- Front cross beam of a towed cart that is open on its left side; four carts a train, 160 beams a year.
- Datum: the cart's centre plane, x to the left; heights from the floor.
- A lengthwise spine, x -765 to -565 mm, butts against the beam's rear face. It is the only link to the back of the cart.
- The drawbar pulls with up to 5,000 N at x 0.
- Legs stand under the beam at x ±585 mm. Steered wheels, 200 mm high, turn beside them.
- The rear face carries roller-rail blocks at x -470, -120, 230 and 575 mm, 242 mm high, with 4 kN in all.
- Carriers slide past with their underside at 293 mm, guided by a 25 mm strip on the rear face, 312 mm high.
- A cable connector sits in front at x 230 mm, 277 mm high, with M5 screws 130 mm apart. Its cable runs on into the spine at x -665 mm, through an M20x1.5 cable gland that screws into the beam's rear face, 277 mm high.

With one side open, the whole pull has to reach the spine sideways. At the spine's face that bends the beam flat-wise with 5,000 N x 565 mm = 2,825 N m. A closed section suits this best, so I saw it from stock 120 x 80 x 5 mm S235 tube, set upright. The stress there is about 60 MPa. An 80 x 110 mm section would hold the guide strip too, but it is not a stock size; dealers' 100 x 80 mm tube would end at 320 mm, 4.5 mm below the strip's top edge. The welded caps must be 80 x 120 mm to match, which I ask of their designer. The rear beam shares these caps, so I ask its designer for the same tube.

The beam's height comes from its rear face: the rail blocks sit below the carrier's underside and the guide strip above it. A tube from 220 to 340 mm high holds both and stays 20 mm over the wheels.

It is 1,386 mm long, with square ends for welded caps. The 5 mm wall is thick enough for M5 threads, three for the strip and two for the connector. The cable enters by a 24 mm hole, runs inside the tube and leaves towards the spine through the gland, whose hole is tapped M20x1.5. Sawing, drilling and tapping are all it needs.

CAD program (build123d, mm):

```python
"""Front beam."""

import math
from build123d import *

WALL = 5
BEAM = (80, 120)  # stock tube 120 x 80 x 5, set upright
BEAM_X = (-765, 626)
BEAM_Z = 220
CART_TOP = BEAM_Z + BEAM[1]
SPINE_W = 200
SPINE_X = BEAM_X[0] + SPINE_W / 2
STRIP_Z = 312
STRIP_SCREW_X = (-510, 40, 585)
PLUG_X = {-1: 230, 1: 100}
PLUG_Z = 277
PLUG_HOLES = (-65, 65)
CART_EARTH = (530, -20)
X, Y, Z = Vector(1, 0, 0), Vector(0, 1, 0), Vector(0, 0, 1)
FOOT = (Align.CENTER, Align.CENTER, Align.MIN)


def outline(corners):
    """A face through corners (u, v) or (u, v, radius)."""
    spans = []
    for before, corner, after in zip([corners[-1], *corners], corners, [*corners[1:], corners[0]]):
        p = Vector(*corner[:2])
        if len(corner) < 3 or not corner[2]:
            spans.append((p, None, p))
            continue
        a, b = (Vector(*before[:2]) - p).normalized(), (Vector(*after[:2]) - p).normalized()
        half, r = math.acos(a.dot(b)) / 2, corner[2]
        spans.append((p + a * (r / math.tan(half)), p + (a + b).normalized() * (r / math.sin(half) - r), p + b * (r / math.tan(half))))
    edges = []
    for (start, mid, end), (onward, _, _) in zip(spans, [*spans[1:], spans[0]]):
        edges += [Edge.make_three_point_arc(start, mid, end)] if mid else []
        edges += [Edge.make_line(end, onward)] if (onward - end).length > 1e-6 else []
    return Face(Wire(edges))


def window(u0, u1, v0, v1, r=0):
    return outline([(u0, v0, r), (u1, v0, r), (u1, v1, r), (u0, v1, r)])


def prism(face, axis, start, end, mode=Mode.ADD):
    """Extrudes a face along x (it is drawn in y, z), y (in x, z) or z (in x, y)."""
    plane, way = {"x": (Plane.YZ, X), "y": (Plane.XZ, Y), "z": (Plane.XY, Z)}[axis]
    extrude(Location(way * start) * (plane * face), amount=end - start, dir=way, mode=mode)


def rounds(d, points, axis, start, end, mode=Mode.ADD):
    """Cylinders along an axis, at points drawn as for prism."""
    way = {"x": X, "y": Y, "z": Z}[axis]
    spots = [{"x": (start, u, v), "y": (u, start, v), "z": (u, v, start)}[axis] for u, v in points]
    with Locations(*[Plane(spot, z_dir=way * (end - start)) for spot in spots]):
        Cylinder(d / 2, abs(end - start), align=FOOT, mode=mode)


def holes(d, points, axis, start, end):
    rounds(d, points, axis, start, end, Mode.SUBTRACT)


def box_tube(u0, u1, v0, v1, wall, r):
    return Face(window(u0, u1, v0, v1, r).outer_wire(), [window(u0 + wall, u1 - wall, v0 + wall, v1 - wall, r - wall).outer_wire()])


end = -1

half = end * BEAM[0] / 2
with BuildPart() as beam:
    prism(box_tube(-BEAM[0] / 2, BEAM[0] / 2, BEAM_Z, CART_TOP, WALL, 2 * WALL), "x", BEAM_X[0] + WALL, BEAM_X[1])
    holes(5, [(x, STRIP_Z) for x in STRIP_SCREW_X], "y", -half, 0)
    holes(5, [(PLUG_X[end] + x, PLUG_Z) for x in PLUG_HOLES], "y", half, 0)
    holes(24, [(PLUG_X[end], PLUG_Z)], "y", half, 0)  # cable ways
    holes(20, [(SPINE_X, PLUG_Z)], "y", -half, 0)  # tapped M20x1.5 for the cable gland
    if end > 0:
        holes(5, [CART_EARTH], "z", BEAM_Z, BEAM_Z + WALL)

result = beam.part
```
